Each arm of a spraying drone folds for transport. This is the fixed half of the joint. Its datum is the arm's axis at the pivot's station: x outward, z up.

- Inner arm tube: aluminium, 40 mm outside, ending at x = -4.
- Moving half: it turns on an M5 bolt, upright at y = -30, with a knuckle from z = -22.9 to 22.8 including its washer. It swings 135.5 degrees toward -y. Straight, its 44.4 mm round spigot must come to rest against this part.
- Locking sleeve: it slides over both halves up to x = 8. It seats on a 9 degree cone, radius 23.3 at x = 54, and clears a radius of 24.5 behind that.
- Transport clip: it sits on a face at y = 26, with 2.9 mm screws at x = 0, z = ±15.
- Two power leads, small wires and a 6 mm hose pass through.
- Load: 144 N upward at x = 368.
- Outdoors; 8,000 a year.

The load bends the joint with 144 N x 0.368 m = 53 N m. The sleeve is to carry that, so this half must offer it a good seat and hold firmly to the tube.

A half shell reaches to x = 54 on the side away from the pivot. Its inside is the bed and stop for the spigot, and its end carries half of the sleeve's cone. It covers 178 degrees, so the spigot can swing out.

Behind it, a socket 62 mm deep takes the tube, held by epoxy and six rivets in two rows. Its bore has draft, so the wall thins from 3 mm at the floor to 2.3 mm near the mouth, where the epoxy must fill a gap of 0.7 mm all round. A 36 mm passage is left for leads and hose.

Two ears, 6 mm thick, hold the pivot bolt. Pockets from outside leave ribs, which avoids thick sections that would sink, and ribs also join the ears behind the knuckle. The clip's face is a flat collar.

PA6-GF30 moulds all this in one piece, and 8,000 a year carries a mould with slides. The pivot's hole is drilled to 5.1 mm afterwards, for a close fit.

The model, in build123d:

```python
"""Inner hinge."""

import math
from build123d import *

DRAFT = 1
BORE_DRAFT = 0.6
PILOT = {2.2: 1.75, 2.9: 2.3}  # holes for thread-forming screws
RIVET_HOLE = 3.3
SOCKET_WALL = 3
SLIP = 0.1
ARM_D = 40
INNER_TUBE = (82, 328)
HINGE_AT = 332
PIVOT_Y = -30
PIVOT_D = 5
PIVOT_CORE = 4.6
SOCKET_FROM, SOCKET_RIVETS = -66, (-56, -27)
EAR_IN = 23
EAR_OUT = 29
EAR_FROM = -21
EAR_REACH = 38
COLLAR_HALF = 8
COLLAR_SIDE = 26
CLIP_SCREW_Z = 15
SPIGOT_R = 22.2
SHELL_R = 24.5
SHELL_END = 54
CONE_R = 23.3
CONE_L = 6
CONE_ANGLE = 9
LOCK_TO = 25
CUT = Mode.SUBTRACT
ALONG_X, ALONG_Y = Plane.YZ, Plane(origin=(0, 0, 0), x_dir=(1, 0, 0), z_dir=(0, 1, 0))


def lean(length, angle=DRAFT):
    return length * math.tan(math.radians(angle))


HINGE_RIVETS = [Pos(x, 0, 0) * Rot(turn, 0, 0) for x in SOCKET_RIVETS for turn in (-90, 0, 90)]


def outline(points, r=0):
    """A face inside the points, with its corners rounded."""
    turn = sum(a[0] * b[1] - a[1] * b[0] for a, b in zip(points, points[1:] + points[:1]))
    face = Face(Wire.make_polygon([(*p, 0) for p in (points if turn > 0 else points[::-1])]))
    return face.fillet_2d(r, face.vertices()) if r else face


def oblong(w, h, r=0, x=0, y=0):
    return outline([(x - w / 2, y - h / 2), (x + w / 2, y - h / 2), (x + w / 2, y + h / 2), (x - w / 2, y + h / 2)], r)


def pad(face, start, end, draft=0, plane=Plane.XY, mode=Mode.ADD):
    """Extrudes a face from one level of the plane to another; it narrows by the draft on its way."""
    solid = Solid.extrude(face, (0, 0, end - start))
    if draft:
        sides = [f for f in solid.faces() if abs(f.normal_at().Z) < 0.5]
        solid = solid.draft(sides, Plane.XY, math.copysign(1, end - start) * draft)
    add(solid.moved(plane.location * Pos(0, 0, start)), mode=mode)


def turned(profile, plane=Plane.XY, mode=Mode.ADD, arc=360, start=0):
    """Revolves a profile of (radius, height) about the plane's normal."""
    section = outline(list(profile)).moved(Rot(0, 0, start) * Plane.XZ.location)
    add(Solid.revolve(section, arc, Axis.Z).moved(plane.location), mode=mode)


def peg(d, start, end, draft=0, plane=Plane.XY, mode=Mode.ADD):
    """A round boss along the plane's normal; it narrows by the draft on its way."""
    turned([(0, start), (d / 2, start), (d / 2 - lean(abs(end - start), draft), end), (0, end)], plane, mode)


def bore(d, start, end, draft=0, plane=Plane.XY):
    """A round hole; it widens by the draft on its way."""
    peg(d, start, end, -draft, plane, CUT)


def seating_cone(beyond=0):
    return [(CONE_R + lean(back, CONE_ANGLE), SHELL_END - back) for back in (CONE_L + beyond, -beyond)]


def half_shell(root, start, arc):
    """Half of the cone that the lock sleeve draws shut."""
    turned(root + [(SHELL_R, LOCK_TO + 1.5), *seating_cone(), (SPIGOT_R - 1, SHELL_END + 0.2)], ALONG_X, arc=arc, start=start)


def inner_hinge_moulding():
    socket_r, floor = ARM_D / 2 + SOCKET_WALL, INNER_TUBE[1] - HINGE_AT
    ear = outline([(EAR_FROM, -EAR_REACH), (COLLAR_HALF, -EAR_REACH), (COLLAR_HALF, 5), (-COLLAR_HALF, 5), (-COLLAR_HALF, -4), (EAR_FROM, -17)], 4)
    windows = [[(-18.5, -35.5), (-7.5, -35.5), (-7.5, -31), (-18.5, -28)], [(-18.5, -25.5), (-7, -28.5), (-5.5, -26), (-15, -15.5), (-18.5, -19)],
               [(-13, -13.5), (-3.6, -24), (-1.5, -23), (-4.5, -6)], [(1, -23), (5.5, -24), (5.5, -6), (-2, -6)], [(-5.5, -3.5), (5.5, -3.5), (5.5, 3), (-5.5, 3)]]
    with BuildPart() as hinge:
        pad(oblong(2 * COLLAR_HALF, 2 * EAR_OUT - 1), 0, COLLAR_SIDE, DRAFT, ALONG_Y)  # collar
        for s in (1, -1):
            pad(outline([(6, s * EAR_OUT), (COLLAR_SIDE + 1, s * 20), (COLLAR_SIDE + 1, s * 40), (6, s * 40)]), -20, 20, plane=ALONG_X, mode=CUT)
            for z, high in ((25, 14), (8, 7)):
                pad(oblong(9, high, 1, 0, s * z), COLLAR_SIDE, 6.5, DRAFT, ALONG_Y, CUT)
            pad(ear, s * (EAR_IN - 1), s * EAR_OUT, DRAFT)
            pad(oblong(14, 20, 0, EAR_FROM + 7.3, -10), s * (EAR_IN - 1), s * (EAR_IN + 1.2))
        gap = [(0, EAR_IN - 0.3), (-2 * EAR_REACH, EAR_IN + 0.45)]
        pad(outline(gap + [(y, -z) for y, z in gap[::-1]]), EAR_FROM - 1, COLLAR_HALF + 1, plane=ALONG_X, mode=CUT)  # the fork opens with draft
        for x, reach in ((-19, 33), (-14.3, 35), (-9.6, 35), (-2, 22.5)):
            pad(oblong(2.8, 2 * EAR_IN + 2, 0, x), 0, reach, BORE_DRAFT, Plane.XZ)  # ribs between the ears
        turned([(0, SOCKET_FROM), (socket_r - 0.5, SOCKET_FROM), (socket_r, SOCKET_FROM + 0.5), (socket_r, -0.8), (0, -0.3)], ALONG_X)
        half_shell([(ARM_D / 2 - 3, -2), (SHELL_R, -2)], -89, 178)
        bore(2 * SPIGOT_R + SLIP, -0.3, SHELL_END + 1, plane=ALONG_X)  # bed of the outer half
        bore(ARM_D + SLIP, floor, SOCKET_FROM, BORE_DRAFT, ALONG_X)
        bore(ARM_D - 4, 0, floor - 1, BORE_DRAFT, ALONG_X)
        with Locations(*HINGE_RIVETS):
            bore(RIVET_HOLE, 10, ARM_D)
        with Locations((sum(SOCKET_RIVETS) / 2, 0)):
            peg(13, socket_r - 2, socket_r + 1.5, 3)
        for s in (1, -1):
            for window in windows:
                pad(outline(window, 0.7), s * EAR_OUT, s * (EAR_IN + 2.2), DRAFT, mode=CUT)
            with Locations((0, PIVOT_Y)):
                bore(PIVOT_CORE, s * (EAR_IN - 1), s * EAR_OUT)
            with Locations((0, 0, s * CLIP_SCREW_Z)):
                bore(PILOT[2.9], COLLAR_SIDE - 7.3, COLLAR_SIDE, plane=ALONG_Y)
    return hinge.part


with BuildPart() as hinge:
    add(inner_hinge_moulding())
    with Locations((0, PIVOT_Y)):
        bore(PIVOT_D + SLIP, -EAR_OUT, EAR_OUT)

result = hinge.part
```
